- The shell of a small kettle drum, in full view.
- Datum: the top of its support pad, on the drum's axis. One M6 bolt holds it there.
- The drumhead's top is 77 mm above the pad. It is 0.3 mm film, fixed to a ring; the shell's rim must go inside a 148 mm circle.
- The sounding head should be at least 125 mm across.
- Four M5 studs enter the wall 47 mm above the pad, 90° apart. They carry hooks 81 mm from the axis, each pulling up with as much as 230 N when the head is tuned.
- A hand may press on the rim with 30 N.
- Indoors, with soot; it is wiped clean.
- 2,000 a year.

Stainless steel polishes well and needs no coating. A round shell of this depth can be spun over a mandrel, which costs far less than drawing dies at 2,000 a year.

The shell is 0.7 mm thick and 140 mm across. A flat bottom of 27 mm radius sits on the pad, then a 43 mm radius leads into a straight wall just below the studs, so these seat on a cylinder.

The rim is rolled outward to a bead of 2.1 mm radius. The film bends over this without being cut, and the bead stiffens the edge. Its crest gives a 143 mm head, and its outside, at 147 mm, passes inside the ring.

Four hooks press the wall with 920 / 306 = 3 MPa. The local bending is worse: each stud brings 230 N × 11 mm = 2.5 N m into thin sheet, and this must be tested.

The part in CadQuery (millimetres):

```python
"""Bowl. Its bottom is on z = 0."""

import math
import cadquery as cq

CLEAR = {3: 3.4, 4: 4.5, 5: 5.5, 6: 6.6, 7: 7.2, 8: 8.2}
BOWL_R, BOWL_T, BOWL_ROUND = 70, 0.7, 43
BOWL_DEEP = 77
BEAD_R, BEAD_ARC = 2.1, 210  # the rim is rolled outward to a bearing edge
BEAD_AT = BOWL_R - BOWL_T + BEAD_R
SKIN_T = 0.3
LUG_TURNS = (-45, 45, 135, -135)
LUG_Z = -30


def polar(centre, radius, angle):
    return (centre[0] + radius * math.cos(math.radians(angle)), centre[1] + radius * math.sin(math.radians(angle)))


BOWL_H = BOWL_DEEP - SKIN_T


def bowl_section():
    bead, heel = (BEAD_AT, BOWL_H - BEAD_R), (BOWL_R - BOWL_ROUND, BOWL_ROUND)
    middle, end = 180 - BEAD_ARC / 2, 180 - BEAD_ARC
    return (
        cq.Workplane("XZ")
        .moveTo(0, 0)
        .lineTo(heel[0], 0)
        .threePointArc(polar(heel, BOWL_ROUND, -45), (BOWL_R, heel[1]))
        .lineTo(BOWL_R, bead[1])
        .threePointArc(polar(bead, BEAD_R - BOWL_T, middle), polar(bead, BEAD_R - BOWL_T, end))
        .lineTo(*polar(bead, BEAD_R, end))
        .threePointArc(polar(bead, BEAD_R, middle), (BOWL_R - BOWL_T, bead[1]))
        .lineTo(BOWL_R - BOWL_T, heel[1])
        .threePointArc(polar(heel, BOWL_ROUND - BOWL_T, -45), (heel[0], BOWL_T))
        .lineTo(0, BOWL_T)
        .close()
    )


bowl = bowl_section().revolve(360, (0, 0, 0), (0, 1, 0))
bowl = bowl.cut(cq.Workplane("XY").circle(CLEAR[6] / 2).extrude(2 * BOWL_T, both=True))
for turn in LUG_TURNS[:2]:
    drill = (
        cq.Workplane("YZ")
        .circle(CLEAR[5] / 2)
        .extrude(2 * BOWL_R, both=True)
        .rotate((0, 0, 0), (0, 0, 1), turn)
        .translate((0, 0, BOWL_DEEP + LUG_Z))
    )
    bowl = bowl.cut(drill)

result = bowl
```
